In the oscillator of a plasma cleaner, power reaches a radio tube's top cap through this conductor. It must also stop the tube from oscillating at very high frequencies. Datum: an M4 stud on top of the choke; x and y in the strap's level plane.

- Stud: the part is clamped there, under a capacitor with a 10 mm foot.
- Choke: the end wire of its winding brings the 560 V, and is soldered to the part's underside at x 18, y −4.
- Tube: axis at x 35.4, y −35.4; bulb 42 across. It lifts straight up for replacement.
- Flexible lead: 42 long, from the tube's cap, wire under 2 mm, soldered to the part.
- Damping: a bought 47 ohm resistor, 0.8 wires 22 apart, across an inductance of about 30 nH.
- Room on the side away from the tube: to y 40.
- 560 V, about 0.5 A at 10 MHz; warm moving air.
- 300 a year.

An inductance of 30 nH is only a few centimetres of conductor, so the strap can form it itself: a hairpin, cut in the same sheet, with the resistor soldered across its mouth. At 10 MHz 30 nH is 1.9 ohm and the current ignores the resistor. At 200 MHz it is 38 ohm, and the 47 ohm resistor starts to take the current and damp it.

The part is 1 mm copper, laser cut and left flat. It is 12 wide, with a 4.5 hole for the stud and a 2 mm hole for the lead, 50 apart. The hairpin's legs are 5 wide with 8 between them. It reaches y 33, on the side away from the tube. Holes of 1.0, 22 apart, take the resistor.

The strap runs past the tube and not over it. Its edge stays 8 from the bulb, so the tube lifts out once its cap is off, and the lead's end is 38 from the tube's axis, within its 42.

The part in OpenSCAD (millimetres):

```openscad
// Anode strap. From the choke to the flexible lead of the tube's cap. The hairpin, bridged by a resistor, damps VHF parasitics.

$fn = 96;

CLEAR_M4 = 4.5;
STRAP_T = 1;
STRAP_W = 12;
ANODE_STRAP_L = 50;
ANODE_LEAD_HOLE = 2;
HAIRPIN_X = 28;
HAIRPIN_L = 24;  // with the width and gap below, about 30 nH
HAIRPIN_W = 18;
HAIRPIN_GAP = 8;
DAMPER_LEAD = 0.8;
DAMPER_PITCH = 22;
CORNER_R = 2;
eps = 0.01;

module drill(points, d, depth) {
    for (p = points)
        translate([p[0], p[1], -eps])
            cylinder(d = d, h = depth + 2 * eps);
}

// A finger of width w, from y = bottom to the hairpin's round end
module finger(w, bottom) {
    translate([HAIRPIN_X, HAIRPIN_L])
        circle(d = w);
    translate([HAIRPIN_X - w / 2, bottom])
        square([w, HAIRPIN_L - bottom]);
}

module outline() {
    // inner corners, where the hairpin leaves the strap
    offset(r = -CORNER_R) offset(delta = CORNER_R)
        union() {
            hull()
                for (x = [0, ANODE_STRAP_L])
                    translate([x, 0])
                        circle(d = STRAP_W);
            finger(HAIRPIN_W, 0);
        }
}

module blank() {
    // outer corners, at the mouth of the gap
    offset(r = CORNER_R) offset(delta = -CORNER_R)
        difference() {
            outline();
            finger(HAIRPIN_GAP, -STRAP_W / 2 - 1);
        }
}

module strap() {
    difference() {
        linear_extrude(STRAP_T)
            blank();
        drill([[0, 0]], CLEAR_M4, STRAP_T);
        drill([[ANODE_STRAP_L, 0]], ANODE_LEAD_HOLE, STRAP_T);
        drill([for (s = [-1, 1]) [HAIRPIN_X + s * DAMPER_PITCH / 2, 0]], DAMPER_LEAD + 0.2, STRAP_T);
    }
}

strap();
```
